This axle takes the drive from a toy's gear motor to a track wheel, and a child pushes it in from outside by hand. Measured inward from the outer face of the stack, it passes a spacer bush 7.4 mm across (0 to 3.9 mm), the wheel's hub (3.9 to 10.9), a round 4.9 mm bearing hole in the side rail (12.0 to 18.2), and ends in the motor's socket, which opens at 19.2 and is 4 mm deep. Bush, hub and socket have cross-shaped holes for a section 4.75 mm across with 1.8 mm ribs. The motor stalls at 24 N mm. A child leaning on the toy loads the wheel with 12.5 N at 3.9 mm. Outside the stack 3 mm are free. Yearly need: 60,000.

The bearing is plastic and runs dry, so I choose acetal, moulded with the axle lying in the parting plane. The cross section is given by the holes; its four rounded tips run in the round bearing.

Bending governs. The load acts 8.1 mm outside the bearing's edge: 12.5 x 8.1 = 101 N mm, over a section modulus of 6.9 mm³, gives 15 MPa. Torsion at stall is about 3 MPa. Both are low for acetal.

A head of 5.9 x 0.7 mm stops against the bush, so the axle can't be pushed too deep. The bush is wider than the head, so no fingernail gets behind it: to draw the axle out, a child pulls the wheel, whose hub pushes the bush against the head. Under the head 23.1 mm remain, which reaches 3.9 mm into the socket and stops 0.1 mm short of its floor. The inner end is chamfered by 0.5 mm so that it finds the holes.

The part in build123d (millimetres):

```python
"""Wheel axle, pointing inward along +x. The head's outer face is on x = 0, so the outer face of the stack lies at x = 0.7."""

from build123d import *

PITCH = 8
GAP = 0.2  # the axle is this much shorter than three pitches
AXLE_D, AXLE_RIB, AXLE_LEAD = 4.75, 1.8, 0.5
AXLE_HEAD_D, AXLE_HEAD = 5.9, 0.7


def cross(across, rib):
    with BuildSketch() as section:
        Rectangle(2 * across, rib)
        Rectangle(rib, 2 * across)
        Circle(across / 2, mode=Mode.INTERSECT)
    return section.sketch


length = 3 * PITCH - GAP
headed = True

with BuildPart() as part:
    with BuildSketch():
        Polygon((0, 0), (length, 0), (length, AXLE_D / 2 - AXLE_LEAD), (length - AXLE_LEAD, AXLE_D / 2), (AXLE_LEAD, AXLE_D / 2), (0, AXLE_D / 2 - AXLE_LEAD), align=None)
    revolve(axis=Axis.X)
    with BuildSketch(Plane.YZ):
        add(cross(2 * AXLE_D, AXLE_RIB))
    extrude(amount=length, mode=Mode.INTERSECT)
    if headed:
        with BuildSketch(Plane.YZ):
            Circle(AXLE_HEAD_D / 2)
        extrude(amount=AXLE_HEAD)

result = part.part
```
